Datum: the main axle's centre, x toward the tip wheel, y up.

- Job: the side frame of a swinging track section. All four corners of the robot need one.
- Hub: flange of 100 mm diameter with a 57 mm pilot and six M10 threads on an 80 mm circle, the first on x.
- Tip wheel's axle: 16 mm spigot at (420, 0).
- Guide rail: M10 bolts, which screw into this plate, at (160.8, −79.9) and (272.6, −73.5).
- Belt roller: M10 screw at (214, 58), to be adjustable by at least 6 mm up and down.
- Room: 13.7 mm between the flange face and the wheels' backs. Stay above the belt's lower run, 116 mm below the axle and 92 mm below the tip.
- Loads at the tip: 2.4 kN up, 52 mm out from the flange face; 500 N sideways when the robot turns.
- 4 a year.

Sideways load governs, because a plate is weak across its thickness. At the flange's edge the plate is about 138 mm deep, so 500 N × 370 mm / (138 × 12.7² / 6) gives 50 MPa. That suits 12.7 mm 6061-T6 and leaves 1 mm to the wheels. The upward load bends the plate edgewise, where it is far stiffer, and twists it with only about 16 MPa of shear at the flange.

The outline is a band drawn tight round five bosses: 58 mm radius at the hub, 36 at the tip, 32 at the roller and 20 at each rail bolt. Straight edges join them, and the plate grows shallower than at the flange only near the tip, where bending is small.

The roller's hole is a slot 25 mm long and 11 wide, which gives its M10 screw 7.5 mm each way to tension the belt.

A laser cuts the profile. The pilot bore and the tip axle's 16 mm hole are finished by milling, because a laser's cut through 12.7 mm is too rough and tapered to seat a spigot. The two rail holes are drilled 8.5 mm and tapped M10. All holes go straight through and no face is special, so the same plate turns over to fit either side.

CAD program (build123d, mm):

```python
"""Section arm."""

from math import acos, atan2, cos, degrees, hypot, radians, sin
from build123d import *

HALF_INCH = 12.7
WHEEL_R = 116
TIP_R = 92
SECTION_L = 420
ROLLER_AT = (214, 58)
ARM_PILOT, ARM_PCD = 57, 80
RAIL_BOLTS = [(156, 27), (268, 27)]  # along and above the lower run
RUN_SLOPE = degrees(atan2(WHEEL_R - TIP_R, (SECTION_L**2 - (WHEEL_R - TIP_R) ** 2) ** 0.5))
TENSION_SLOT = 25
METRIC = {3: (0.5, 2.5, 3.4, 6.5), 4: (0.7, 3.3, 4.5, 8), 5: (0.8, 4.2, 5.5, 10), 6: (1, 5, 6.6, 11), 8: (1.25, 6.8, 9, 15), 10: (1.5, 8.5, 11, 18)}
UP = (0, 0, 1)
AHEAD = (1, 0, 0)
LEFT = (0, 1, 0)
HANGING = (Align.CENTER, Align.CENTER, Align.MAX)
CUT = Mode.SUBTRACT


def polar(r, angle, origin=(0, 0)):
    return (origin[0] + r * cos(radians(angle)), origin[1] + r * sin(radians(angle)))


def spun(point, angle, origin=(0, 0)):
    return polar(hypot(*point), degrees(atan2(point[1], point[0])) + angle, origin)


def frame(origin, z=UP, x=None):
    return Plane(origin, x_dir=x or (AHEAD if abs(Vector(z).normalized().X) < 1e-9 else LEFT if abs(z[1]) < 1e-9 else UP), z_dir=z).location


def seats(out, points):
    """Places for holes or screws on a face that looks toward out."""
    return [frame(p, out) for p in points]


def level(z, points, out=UP):
    return seats(out, [(x, y, z) for x, y in points])


def ring(pcd, count, start=0, centre=(0, 0)):
    return [polar(pcd / 2, start + 360 * k / count, centre) for k in range(count)]


def holes(places, d, depth):
    with Locations(*places):
        Cylinder(d / 2, depth, align=HANGING, mode=CUT)


def cleared(places, m, depth, sink=0):
    holes(places, METRIC[m][2], depth)
    if sink:
        holes(places, METRIC[m][3], sink)


def band(wheels, grow=0):
    """The loop that runs anticlockwise round (centre, radius) wheels; a negative radius presses in from outside."""
    wheels = [(Vector(*c), r + grow) for c, r in wheels]
    ways = []
    for (a, ra), (b, rb) in zip(wheels, wheels[1:] + wheels[:1]):
        ways.append(degrees(atan2((b - a).Y, (b - a).X) - acos((ra - rb) / (b - a).length)))
    edges = []
    for k, (c, r) in enumerate(wheels):
        come, go = ways[k - 1], ways[k]
        half = (go - come) % 360 / 2 if r > 0 else -((come - go) % 360) / 2
        after, ra = wheels[(k + 1) % len(wheels)]
        edges += [Edge.make_three_point_arc(*(c + Vector(*polar(r, a)) for a in (come, come + half, go))),
                  Edge.make_line(c + Vector(*polar(r, go)), after + Vector(*polar(ra, go)))]
    return Wire(edges)


def slot(x, y, length, width, z, angle=0):
    with BuildSketch() as shape:
        SlotOverall(length, width, rotation=angle)
    return Pos(x, y, z) * shape.face()


def on_run(point):
    """From along and above the section belt's lower run to the arm's own x and y."""
    return spun((point[0], point[1] - WHEEL_R), RUN_SLOPE)


with BuildPart() as arm:
    lobes = [((0, 0), 58), (on_run(RAIL_BOLTS[0]), 20), (on_run(RAIL_BOLTS[1]), 20), ((SECTION_L, 0), 36), (ROLLER_AT, 32)]
    face = HALF_INCH / 2
    extrude(Face(band(lobes)), face, both=True)
    holes(level(face, [(0, 0)]), ARM_PILOT, HALF_INCH)
    cleared(level(face, ring(ARM_PCD, 6)), 10, HALF_INCH)
    holes(level(face, [(SECTION_L, 0)]), 16, HALF_INCH)
    holes(level(face, [on_run(p) for p in RAIL_BOLTS]), 10, HALF_INCH)
    extrude(slot(*ROLLER_AT, TENSION_SLOT, 11, 0, 90), face, both=True, mode=CUT)  # the section belt's tension

result = arm.part
```
